All connections of a benchtop lab robot come out at one end of its base, through a panel behind an opening in the plastic housing. The panel carries these bought parts:

- mains inlet: body 81 x 25 mm, flange 104 x 31 mm, screws 92 mm apart
- 40 mm fan with a wire finger guard, screws on a 32 mm square
- D connectors: two 9-pin (screws 25 mm apart), one 15-pin (33.3 mm); cable hoods are 16.5 mm thick
- a round jack with an 8 mm thread.

It also needs a 5.5 mm hole, through which a trimmer is set with a screwdriver.

Heights count from the chassis's top. The opening is 184 x 52 mm, with its sill at 4 mm. At height zero the wall's inner face lies 43 mm beyond the chassis's end, give or take the forming, and it leans outward by 1.2°. Inside, the free width is 184 mm up to height 3 and 189 mm from there to 63. On the chassis, the last 20 mm are free between posts 172 mm apart. It has four M4 threads there, 7 mm from its end: seen from outside, 72 and 38 mm to the left of the middle, and 58 and 74 mm to the right.

Allow 50 N on the mains plug. The panel can be touched, so it must be earthed. 400 a year.

The panel must close the opening, hold the connectors against hand forces and be safely earthed. I use 1.5 mm steel DC01, laser-cut with one bend and painted. The face is 188 mm wide and 60 mm high, and overlaps the opening by 2 mm at each side.

A tab 166 mm wide runs back over the last 15 mm of the chassis. It meets the face at 91.2°, so the face follows the leaning wall. Four slots, 7.5 x 4.5 mm, let the panel be pushed up to the wall before its M4 screws are tightened. The tab stays unpainted and has a hole for an earth screw.

The D connectors stand in a row 12.5 mm up, 8.5 mm above the sill, which just clears half a hood. The inlet lies above them at 39 mm, and the fan beside it.

A 50 N push on the inlet stresses the sheet most across the row of connectors, 26.5 mm lower, where about 96 mm is left: 50 x 26.5 / (96 x 1.5² / 6) = 37 N/mm², low for this steel.

CAD program (CadQuery, mm):

```python
"""Connector panel. Its face lies on z = 0; the tab runs back over the chassis.

x runs across the face, and y up it from the chassis's top. TAB_X, TAB_XY and PANEL_EARTH_XY
count from the middle of the base, where the chassis ends at 318; heights named _Z count from the bench.
"""

from math import cos, radians, sin, tan
import cadquery as cq

FOOT_H = 3
TUB_L = 735
TUB_WALL = 6.7
TUB_DRAFT = 1.2
CHASSIS_T = 6
SHEET = 1.5
FLOOR_SEAT_Z = FOOT_H + 4
FLOOR_SPACER = 6
FLOOR_Z = FLOOR_SEAT_Z + FLOOR_SPACER
CHASSIS_Z = FLOOR_Z + CHASSIS_T
TAB_X, TAB_W, TAB_SLOT, TAB_XY = 303, 166, (7.5, 4.5), [(311, y) for y in (-72, -38, 58, 74)]
PANEL_EARTH_XY = (333, -50)
PANEL_W, PANEL_H, PANEL_STEP = 188, 60, 3.5
PANEL_X = TUB_L / 2 + (CHASSIS_Z - FOOT_H) * tan(radians(TUB_DRAFT)) - TUB_WALL - 0.2
PANEL = (
    cq.Location((PANEL_X, 0, CHASSIS_Z))
    * cq.Location((0, 0, 0), (0, 1, 0), TUB_DRAFT)
    * cq.Location(cq.Plane.named("YZ"))
)
FAN_PITCH = 32
FAN_HOLE = 38
FAN_AT = (-68.5, 32.5)
INLET = (81, 25, 45)
INLET_PITCH = 92
INLET_AT = (10.5, 39)
PORT_V = 12.5
PORTS = {"A": ((-27, PORT_V), 9, 25), "B": ((14.7, PORT_V), 15, 33.3), "C": ((57, PORT_V), 9, 25)}  # DE-9, DA-15, DE-9: place, poles, screw pitch
JACK_AT, TRIM_AT, TRIM_D = (82.5, PORT_V), (-8, 11), 5.5
CLEAR = {2: 2.4, 2.5: 2.9, 3: 3.4, 4: 4.5}


def either_side(size):
    return (-size / 2, size / 2)


FAN_SCREWS = [(FAN_AT[0] + u, FAN_AT[1] + v) for u in either_side(FAN_PITCH) for v in either_side(FAN_PITCH)]
INLET_HOLES = [(INLET_AT[0] + u, INLET_AT[1]) for u in either_side(INLET_PITCH)]
PORT_HOLES = [(u + side, v) for (u, v), _, pitch in PORTS.values() for side in either_side(pitch)]


def d_shape(pitch, grow):
    """The outline of a D-sub's shell."""
    return (
        cq.Sketch()
        .trapezoid(pitch - 6.6 + 2 * grow, 9 + 2 * grow, 80, angle=180)
        .vertices()
        .fillet(2.5 + grow)
    )


lean = radians(TUB_DRAFT)
reach = PANEL_X - TAB_X
tip = (-reach * sin(lean), -reach * cos(lean))
tip_top = (tip[0] + SHEET * cos(lean), tip[1] - SHEET * sin(lean))
knee = (SHEET * tan(radians(45) - lean / 2), -SHEET)
tab = (
    cq.Workplane("YZ")
    .polyline([(0, 0), tip, tip_top, knee, (PANEL_STEP, -SHEET), (PANEL_STEP, 0)])
    .close()
    .extrude(TAB_W / 2, both=True)
    .edges(cq.selectors.NearestToPointSelector((0, *knee)))
    .fillet(SHEET)
    .edges(cq.selectors.NearestToPointSelector((0, 0, 0)))
    .fillet(2 * SHEET)
)

panel = (
    cq.Workplane("XY")
    .moveTo(0, (PANEL_STEP + PANEL_H) / 2)
    .rect(PANEL_W, PANEL_H - PANEL_STEP)
    .extrude(-SHEET)
    .union(tab)
)

inlet = cq.Sketch().rect(INLET[0] + 0.6, INLET[1] + 0.6).vertices().fillet(1)
panel = panel.pushPoints([INLET_AT]).placeSketch(inlet).cutBlind(-SHEET)
for at, _, pitch in PORTS.values():
    panel = panel.pushPoints([at]).placeSketch(d_shape(pitch, 0.4)).cutBlind(-SHEET)
for points, d in (
    ([FAN_AT], FAN_HOLE),
    (FAN_SCREWS, 4.2),
    (INLET_HOLES, CLEAR[3]),
    (PORT_HOLES, 3.1),
    ([JACK_AT], 8.2),
    ([TRIM_AT], TRIM_D),
):
    panel = panel.pushPoints(points).circle(d / 2).cutBlind(-SHEET)

above_tab = cq.Plane(PANEL.inverse * cq.Location((0, 0, CHASSIS_Z + 2)))
earth = cq.Workplane(above_tab).pushPoints([PANEL_EARTH_XY]).circle(CLEAR[4] / 2).extrude(-3)
slots = cq.Workplane(above_tab).pushPoints(TAB_XY).slot2D(*TAB_SLOT).extrude(-3)  # slots: the panel is pushed up to the formed wall

result = panel.cut(earth).cut(slots)
```
